This is the fixed half of a shear that cuts stainless strip, 605 x 0.5 mm, inside a press tool. Distances are from the moving blade's cutting face and from the die face on which the strip lies.

- The moving blade passes with a 0.04 mm gap and goes up to 6 mm below the die face. It is raked, and the cut takes up to 15 kN.
- The seat is a floor 25 mm below the die face, with a step 40 mm upstream to take the thrust. It is 636 mm wide, with 10 mm corner radii.
- Strip arrives with dimples 1.2 mm deep on its underside, out of a relief 2 mm deep that ends at the step. They must not catch.
- The edge must allow regrinding.
- It is removed upward, in an oily place, through a window 628 mm long that reaches from 29.5 mm upstream to 40.5 mm downstream. The channel above the window ends 105 mm over the die face. Downstream the seat is open, so the blade can slide forward first.
- 4 a year.

The edge must last and be reground, so I choose D2 at 60 HRC, milled soft and ground on plain faces. The blade is 616 mm long: 5.5 mm more than the strip at each side, and it ends just where the seat's corner radii begin. The screw holes let it shift 0.5 mm endways, and a sharp rear corner would then ride up the radius and take 0.5² / (2 x 10) = 0.0125 mm of the cutting gap. So the blade has a 1 mm chamfer on its two upright rear corners, and when shifted its back still ends 0.5 mm short of the radius. Its width is 39.96 mm, so with its back against the step the 0.04 mm gap is ground into the part.

The front face is upright for a 3 mm land, then falls back by 0.3 mm toward the floor. Only the land has to be accurate, and the moving blade cannot rub lower down.

At the back a ramp rises 2.5 mm over 15 mm. It starts 0.5 mm below the floor of the dimple relief, so no lip faces the dimples.

Five M10 screws, 126 mm apart, hold it down. Their counterbores are 11 mm deep, which puts the heads 1 mm under the top, and they stay 11 mm from the cutting edge.

Without threads to lift it by, 4.5 kg of oily steel would have to be gripped by its cutting edge, deep in the channel. So it has two M8 threads, 16 mm deep, in the top, 285 mm to each side of the middle and 20 mm from the back, cut before hardening. Two long screws in them serve as handles: slide the blade 11 mm downstream, then lift.

The part in build123d (millimetres):

```python
"""Lower blade. The strip runs toward +x. x = 0 lies 20 mm upstream of the moving blade's
cutting face, y = 0 in the middle of the strip, z = 0 on the seat's floor, 25 mm below the die face."""

from build123d import *

CUT_GAP = 0.04
LAND = 3
BLADE_L = 616
BLADE_W = 40
LOWER_BLADE_H = 25
BACK_OFF = 0.3
BLADE_RAMP_L, BLADE_RAMP_H = 15, 2.5  # leads the dimples out of their bay and over the lower blade
TOOTH_PITCH = 63
BLADE_SCREW_Y = [k * 2 * TOOTH_PITCH for k in range(-2, 3)]
LOWER_CBORE = 11
SCREW_CLEAR, SCREW_CBORE_D = 11, 18  # for M10 socket screws
HANDLE_Y, HANDLE_THREAD = (-285, 285), 16  # M8 for two long screws that lift the blade out
HANDLE_D, HANDLE_PITCH = 8, 1.25
BLADE_CORNER = 1  # keeps the back clear of the seat's corner radii

with BuildPart() as piece:
    with BuildSketch(Plane.XZ):  # backed off under the land
        back, edge = -BLADE_W / 2, BLADE_W / 2 - CUT_GAP
        Polygon((back, 0), (edge - BACK_OFF, 0), (edge, LOWER_BLADE_H - LAND), (edge, LOWER_BLADE_H),
                (back + BLADE_RAMP_L, LOWER_BLADE_H), (back, LOWER_BLADE_H - BLADE_RAMP_H), align=None)
    extrude(amount=BLADE_L / 2, both=True)
    with Locations(*[(0, y, LOWER_BLADE_H) for y in BLADE_SCREW_Y]):
        CounterBoreHole(SCREW_CLEAR / 2, SCREW_CBORE_D / 2, LOWER_CBORE, LOWER_BLADE_H)
    with Locations(*[(0, y, LOWER_BLADE_H) for y in HANDLE_Y]):  # drilled three pitches deeper than the thread
        Hole(HANDLE_D / 2, HANDLE_THREAD)
        Hole((HANDLE_D - HANDLE_PITCH) / 2, HANDLE_THREAD + 3 * HANDLE_PITCH)
    chamfer(piece.edges().filter_by(Axis.Z).group_by(Axis.X)[0], BLADE_CORNER)  # the upright rear corners

result = piece.part
```
